Users pull a sheet shear's lever down by a bare steel rod, and we want a comfortable, non-slip hold on its end.

The rod is round, 20.6 mm in diameter, with a plain sawn end. From that end, 153 mm of it is free before a larger steel socket begins. The cover must stay on without tools or glue, through pulls of up to 800 N across the rod and ten strokes a minute, while the hand also lifts the lever back. Hands may be oily, as the blades are wiped with oil. One gloved or bare hand has to fit. The rod's end must not be felt through it. Budget for 1,000 pieces a year.

Oil on the hands points to nitrile rubber, which oil doesn't swell as it does natural rubber. The grip is moulded over a core as a ringed sleeve, closed at one end but for a vent.

The bore is 19.6 mm, 1 mm under the rod, so the stretched rubber holds by itself. At 28 mm outside, the wall is 4.2 mm, and 3.2 mm under the grooves, which is even enough to cure well and thick enough to cushion. A length of 106 mm takes one hand and leaves about 50 mm of rod bare before the socket.

The closed end is 4 mm thick and covers the sawn edge of the rod. Its rim is rounded to 1.5 mm for the palm. At the mouth, the outside widens to 30 mm over the last 3 mm. This stiffens the edge that is stretched first when the grip is pushed on.

A 3 mm hole through the middle of the closed end lets the air out as the rod goes in. Without it, the air trapped in the 102 mm bore would push back with about 30 N once the grip is halfway on, and harder after that, and could work the grip back off. The palm must not cover the hole during the push.

Nitrile withstands the oil, but oily hands would still slide along a smooth sleeve. Twelve ring grooves, 2 mm wide and 1 mm deep, therefore lie across that slip, every 8 mm along the hold. They take up oil and give the fingers edges to bear on. The mould parts lengthwise to release them.

The model, in build123d:

```python
"""Grip. The mouth on z = 0."""

from build123d import *

GRIP_D, GRIP_L, GRIP_END, GRIP_BORE = 28, 106, 4, 19.6
LIP_D, LIP_L = 30, 3
VENT_D = 3  # lets the air out as the rod goes in
GROOVE_W, GROOVE_DEPTH = 2, 1
GROOVES = range(11, 100, 8)  # their middles, clear of the lip and the closed end
UP = (Align.CENTER, Align.CENTER, Align.MIN)

with BuildPart() as grip:
    Cylinder(GRIP_D / 2, GRIP_L, align=UP)
    fillet(grip.edges().sort_by(Axis.Z)[-1], 1.5)
    Cone(LIP_D / 2, GRIP_D / 2, LIP_L, align=UP)
    Cylinder(GRIP_BORE / 2, GRIP_L - GRIP_END, align=UP, mode=Mode.SUBTRACT)
    Cylinder(VENT_D / 2, GRIP_L, align=UP, mode=Mode.SUBTRACT)
    with BuildSketch(Plane.XZ), Locations(*[(GRIP_D / 2, z) for z in GROOVES]):
        Rectangle(2 * GROOVE_DEPTH, GROOVE_W)
    revolve(axis=Axis.Z, mode=Mode.SUBTRACT)

result = grip.part
```
